The middle body of a robot joint motor holds the stator and ties the two end castings together. 4,000 a year. Distances run back from its front end.

- Length between the end castings: 108 mm.
- Stator stack: 136.2 mm across, from 14 to 84 mm. It must stay put under 45 Nm, up to about 120 °C.
- A 6 mm pin at 90 degrees, 64.5 mm back, reaches into the stack, to 66.1 mm from the axis.
- Spigots, each 6.5 mm long with an O-ring: 133.94 mm in front, 136.94 mm behind.
- At each end, four M6 screws on a 160 mm circle, at 31, 121, 211 and 301 degrees, reach in 16.4 mm in front and 12.4 mm behind. One 4 mm dowel sits at 59 degrees.
- Four M10 cap screws with 16 mm heads, on a 165 mm circle on the diagonals, are driven from behind past the body.
- Room: 170 mm square.

The outside can be the same all along, so I saw the body from an extrusion and bore it.

The sides stand 75 mm from the axis. The corners are hollowed for the M10 heads, which clear the wall by 1.3 mm. That leaves 5.2 mm of wall there, with lobes beside it for the M6 threads.

The bore is 136 mm, so the stack has 0.2 mm of interference. At 200 °C the bore grows by 180 x 23e-6 x 136 = 0.56 mm, and the stack drops in. The mean hoop stress is 0.2 / 136 x 70,000 = 103 MPa, and more at the thin corners, hence 6061-T6.

In front the bore narrows to 134 mm, and this 1 mm shoulder stops the stack. Behind it opens to 137 mm, so the stack passes the spigot's seat freely. The M6 threads are 18.5 mm deep. Chamfers lead both spigots and their O-rings in.

The part in CadQuery (millimetres):

```python
"""Stator housing. Z runs back along the axis, and the front end lies at Z17, so the brief's distances are Z less 17."""

import math
import cadquery as cq


def polar(radius, angle):
    return radius * math.cos(math.radians(angle)), radius * math.sin(math.radians(angle))


def swung(points, angle):
    c, s = polar(1, angle)
    return [(x * c - y * s, x * s + y * c) for x, y in points]


def around(points, count):
    return [p for k in range(count) for p in swung(points, 360 * k / count)]


def lean(height, angle):
    return abs(height) * math.tan(math.radians(angle))


def to_axis(profile):
    return [(0, profile[0][1]), *profile, (0, profile[-1][1])]


def revolved(profile):
    """A turned shape, from the diameters and heights of its half section."""
    return cq.Workplane("XZ").polyline([(d / 2, z) for d, z in profile]).close().revolve(360, (0, 0, 0), (0, 1, 0))


def drilled(d, depth):
    """A blind hole that points to -Z, with the drill's point."""
    return revolved([(0, 0), (d, 0), (d, -depth), (0, -depth - lean(d / 2, 90 - DRILL_POINT / 2))])


def tapped(d, depth):
    """A blind thread that points to -Z, drilled three pitches deeper."""
    core, bottom = d - PITCH[d], depth + 3 * PITCH[d]
    return revolved([(0, 0), (d, 0), (d, -depth), (core, -depth), (core, -bottom), (0, -bottom - lean(core / 2, 90 - DRILL_POINT / 2))])


def from_rear(tool, x, y, z):
    return tool.translate((x, y, z))


def from_front(tool, x, y, z):
    return tool.rotate((0, 0, 0), (1, 0, 0), 180).translate((x, y, z))


PITCH = {3: 0.5, 4: 0.7, 5: 0.8, 6: 1.0}
DRILL_POINT = 140
FLANGE = 150
HALF = FLANGE / 2
FRONT_JOINT = 17
REAR_JOINT = 125
FLAT, RELIEF, LOBE_R, RELIEF_R = 47, 50, 7, 9
SEAM = 0.5
TIE_CIRCLE = 160
TIE_ANGLE = 31
TIE_THREAD = 18.5
DOWEL_D = 4
DOWEL_DEPTH = 5.5
TIES = around([polar(TIE_CIRCLE / 2, TIE_ANGLE)], 4)
LOBES = around([polar(TIE_CIRCLE / 2, 90 - TIE_ANGLE)], 4)
JOINT_DOWEL = LOBES[0]
BODY = around([(FLAT, HALF), (-FLAT, HALF), (-RELIEF, RELIEF)], 4)
FRONT_BORE = 134
STACK_BORE = 136
REAR_BORE = 137
SPIGOT_L = 6.5
STACK_Z = 31
STATOR_PIN, STATOR_PIN_Z, STATOR_GROOVE_R = (6, 8), 81.5, 66  # clocks the stack
HOUSING_BORE = [(REAR_BORE + 1.2, REAR_JOINT), (REAR_BORE, REAR_JOINT - 1), (REAR_BORE, REAR_JOINT - SPIGOT_L - 1), (STACK_BORE, REAR_JOINT - SPIGOT_L - 3),
                (STACK_BORE, STACK_Z), (FRONT_BORE, STACK_Z), (FRONT_BORE, FRONT_JOINT + 1), (FRONT_BORE + 1.2, FRONT_JOINT)]

part = (
    cq.Workplane("XY", origin=(0, 0, FRONT_JOINT))
    .polyline(BODY).close()
    .extrude(REAR_JOINT - FRONT_JOINT)
    .edges("|Z").filter(lambda e: math.hypot(e.Center().x, e.Center().y) < TIE_CIRCLE / 2)
    .fillet(RELIEF_R)
    .edges("|Z").filter(lambda e: math.hypot(e.Center().x, e.Center().y) > TIE_CIRCLE / 2)
    .fillet(LOBE_R)
    .faces("|Z").edges().chamfer(SEAM)
    .cut(revolved(to_axis(HOUSING_BORE)))
)

tie = tapped(6, TIE_THREAD)
for x, y in TIES:
    part = part.cut(from_front(tie, x, y, FRONT_JOINT)).cut(from_rear(tie, x, y, REAR_JOINT))

dowel = drilled(DOWEL_D, DOWEL_DEPTH + 1)
part = part.cut(from_front(dowel, *JOINT_DOWEL, FRONT_JOINT)).cut(from_rear(dowel, *JOINT_DOWEL, REAR_JOINT))

pin_hole = cq.Workplane("XZ", origin=(0, HALF, STATOR_PIN_Z)).circle(STATOR_PIN[0] / 2).extrude(HALF - STATOR_GROOVE_R)
result = part.cut(pin_hole)
```
